- Sits in a hand-tightened joint that sets the angle of a patient's footplate, and keeps it from slipping.
- Datum: the joint's M8 bolt, which runs through the middle.
- One face: a flat aluminium part, in places only 38 mm across. A 5 mm stop pin stands out of it, 12 mm from the bolt.
- Other face: a polished steel bracket with an arc slot, 5.4 mm wide, in which that pin travels. The bracket's edge comes within 18 mm of the bolt in two of a machine's three such joints, and within 14 mm in the third.
- Must hold 1.5 N m when a hand puts 2 N m on the M8 knob, and let the joint turn freely once loosened.
- Sweat and disinfectant get in.
- Yearly need: 900.

Polished steel on wet aluminium, with friction of about 0.15, would hold some 2.5 N m at 2 N m on the knob, which leaves little to spare when a hand tightens it less. Teeth would allow only steps. A sheet of hard nitrile rubber between the faces grips at any angle and stands sweat. It is cut flat, 1.5 mm thick.

The diameter is 38 mm, as large as the smallest aluminium face, because grip grows with radius. The disc stands out past the bracket's edge by up to 1 mm in two joints and 5 mm in the third, which does no harm. At 2 N m an M8 thread presses with about 2 / (0.2 × 0.008) = 1,250 N. With friction of 0.4 at a mean radius of 13.6 mm, that holds 6.8 N m. The bracket's slot and edge take some of the area, but the margin over 1.5 N m is ample.

The middle hole is 11.6 mm and passes the bolt freely. A 5.1 mm hole at 12 mm fits closely on the stop pin, so the disc stays with the pin's side and always slides on the steel. There are 3.6 mm of rubber between the two holes.

The part in FreeCAD (millimetres):

```python
"""Friction disc."""

import FreeCAD as App
import Part
from FreeCAD import Vector

DISC_T = 1.5
ANKLE_D = 38
PEG_D = 5
PEG_R = 12

disc = Part.makeCylinder(ANKLE_D / 2, DISC_T)
bore = Part.makeCylinder(11.6 / 2, DISC_T)
peg_hole = Part.makeCylinder((PEG_D + 0.1) / 2, DISC_T, Vector(0, -PEG_R, 0))

result = disc.cut([bore, peg_hole])
Part.show(result)
```
